On a small tracked mower, one roller per side holds up the track's returning upper run.

- The track's inner face passes 40 mm above the roller's axis.
- Two rows of guide horns stand inward from the track. They occupy 8.5 to 17 mm either side of its middle and are 11 mm high. The roller must guide them sideways without touching their tips.
- It turns on two sealed 6004 bearings, 20 × 42 × 12 mm, whose facing sides are 30 mm apart.
- A support on one side and a fixed washer on the other each stand 31.75 mm from the middle.
- The load is mainly the weight of the upper run, about 30 N, with grit, water and salt.
- 600 a year.

The track's height fixes the diameter at 80 mm. A central groove, 38 mm wide and 13 mm deep, takes both rows of horns with 2 mm to spare at their sides and tips. The two 9 mm rims beside it run on plain rubber and keep the track from wandering.

The shape is fully round, so it is turned from a sawn slug of 6061-T6. Under the groove, 6 mm of wall remains around the bearings, ample for a 30 N load. Hard anodising to 40 µm protects the rims against grit. The bearing seats are plugged in the bath, as the coat would close them by about 0.04 mm and pinch the bearings.

Each bearing presses into a 41.98 mm seat from its own end and stops against a central land 30 mm wide. The 36 mm bore through the land clears the inner rings. At 56 mm overall, the roller covers both bearings by 1 mm and stays 3.75 mm from both the support and the washer.

CAD program (OpenSCAD, mm):

```openscad
// Top roller.

$fn = 180;

TOP_ROLLER_D = 80;
TOP_ROLLER_W = 56;
GROOVE_W = 38;
GROOVE_DEPTH = 13;
B6004 = [20, 42, 12, 27];
AXLE_SHOULDER = 30;

// A whole outline from the half of it on the +v side.
function mirrored(half) = concat(
    half,
    [for (i = [len(half) - 1 : -1 : 0]) [half[i][0], -half[i][1]]]
);

// Revolves corners [diameter, z] about z.
module turned(profile) {
    rotate_extrude()
        polygon([for (p = profile) [p[0] / 2, p[1]]]);
}

// Twin rims that straddle the track's horns, with a bearing seat at each end.
module roller(d, w, bearing) {
    seat = bearing[1] - 0.02;
    root = d - 2 * GROOVE_DEPTH;
    g = GROOVE_W / 2;
    half = [
        [root, g],
        [d, g],
        [d, w / 2 - 1.5],
        [d - 3, w / 2],
        [seat + 1.6, w / 2],
        [seat, w / 2 - 0.8],
        [seat, AXLE_SHOULDER / 2],
        [seat - 6, AXLE_SHOULDER / 2]
    ];
    turned(mirrored(half));
}

roller(TOP_ROLLER_D, TOP_ROLLER_W, B6004);
```
